A pair of rollers on a robot's wrist lets the arm lean on a ledge and slide along it. Please design the roller.

Both sit side by side in a fork with 76 mm between its cheeks, on a fixed steel pin 12 mm in diameter. From the pin's axis, the fork's floor is 46 mm below and the edge of the wrist housing 21 mm ahead. The roller has to stand at least 20 mm beyond that edge.

The arm leans with 700 N, and on a crooked ledge one roller may take all of it. They turn slowly and seldom, in mud and rain, and nobody will grease them. They should also ride over sharp edges without digging in. A robot has two, so 60 a year.

Slow, rare turning without grease suits a solid roller that is its own bearing. Acetal runs dry on steel and takes up little water. Even with the full 700 N on one roller, the pressure on the pin is 700 / (12 × 37.7) = 1.5 MPa.

The diameter is 90 mm. The roller then stands 24 mm past the housing's edge and clears the fork's floor by 1 mm. At 37.7 mm wide, two of them leave 0.6 mm of play in the fork. The bore is 12.1 mm, loose enough to turn with some dirt in it.

Both ends slope off in two steps over 9 mm, leaving about 20 mm of flat in the middle, so a ledge met at an angle touches a blunt edge, of 135° or more, and not a square corner. The shape is turned from rod.

CAD program (CadQuery, mm):

```python
"""Caster."""

import cadquery as cq

CASTER_R = 45
CASTER_HALF = 46
CASTER_CHEEK = 8
CASTER_W = CASTER_HALF - CASTER_CHEEK - 0.3

r = CASTER_R
result = (
    cq.Workplane("XZ")
    .polyline([(6.05, 0), (r - 8, 0), (r - 2, 3), (r, 9), (r, CASTER_W - 9), (r - 2, CASTER_W - 3), (r - 8, CASTER_W), (6.05, CASTER_W)])
    .close()
    .revolve(360, (0, 0, 0), (0, 1, 0))
)
```
